This panel closes the front of a cart's two posts and is the upper stop of its height jack. Measure x from the cart's middle and z from the floor.

The posts are steel, 50 wide, centred at x = ±175, and end at z = 746; the panel lies against their front. Below it a kick plate ends at z = 335. Two rail bars, 25 wide, are welded straight onto the posts' front at x = ±175, from z = 436 to 746.

The jack crosses the panel's plane and is fitted from behind. Its shelf is 88 wide, from z = 565 to 575. Its foot is 76 wide and its case 50, up to z = 625. Its 14 mm spindle hangs down to z = 553 at the lowest. On top rides a lug 50 wide, with its upper face at z = 669. It must be stopped after rising 4, against the jack's full 2.5 kN. We need 300 a year.

I make it a flat 3 mm plate in S235, laser cut, since every feature is an outline. It is 400 wide, flush with the posts' outer sides, and 411 high, from the kick plate to the posts' tops.

The jack's window is 92 wide, which leaves 2 beside the shelf and lets the jack in from behind with its lug on. Its upper edge lies at z = 673 and so is the stop itself. A slot 20 wide runs on down to z = 547, 6 below the spindle's lowest point.

At the stop, 2.5 kN bears on 50 x 3 mm, or 17 MPa. Above the window a strip 73 deep spans 317 between the posts' welds: 2,500 x 317 / 4 / 2,664 mm³ = 74 MPa, which S235 takes easily.

For the rail bars I cut two slots 33 wide, open at the top. They leave 4 beside each bar for its weld, and the panel still overlaps each post by 8.5 on both sides of the slot.

CAD program (CadQuery, mm):

```python
"""Cart panel, lying flat: x from the cart's middle, y up from the panel's lower edge (z = 335 over the floor), z from the posts' front through the sheet."""

import cadquery as cq

DECK_W = 400
CART_SHEET = 3
POST_X = 175
POST_TOP = 746
KICK_TOP = 335
JACK_Z = 600
JACK_H = 50
JACK_RANGE = (-24, 4)
JACK_FOOT = JACK_Z - JACK_H / 2
LUG_LOW, LUG_H = JACK_Z + JACK_H / 2 - JACK_RANGE[0], 20
RAIL_PAD_W = 25
WELD_ROOM = 4
HANGER_RAIL_Z = 591
HANGER_RAIL_L = 310
SIDES = (-1, 1)

window_top = LUG_LOW + LUG_H + JACK_RANGE[1]  # the jack's upper stop
half = [(10, JACK_FOOT - 28), (10, JACK_FOOT - 10), (46, JACK_FOOT - 10), (46, window_top)]
window = (
    cq.Workplane("XY")
    .polyline(half + [(-x, y) for x, y in reversed(half)])
    .close()
    .extrude(CART_SHEET)
    .edges("|Z and (<Y or >Y)")
    .fillet(3)
    .translate((0, -KICK_TOP, 0))
)

panel = (
    cq.Workplane("XY")
    .box(DECK_W, POST_TOP - KICK_TOP, CART_SHEET, centered=(True, False, False))
    .cut(window)
)
for s in SIDES:  # the rail pads stand on the posts
    pad = (
        cq.Workplane("XY")
        .center(s * POST_X, HANGER_RAIL_Z - KICK_TOP)
        .rect(RAIL_PAD_W + 2 * WELD_ROOM, HANGER_RAIL_L + 2 * WELD_ROOM)
        .extrude(CART_SHEET)
        .edges("|Z")
        .fillet(3)
    )
    panel = panel.cut(pad)

result = panel
```
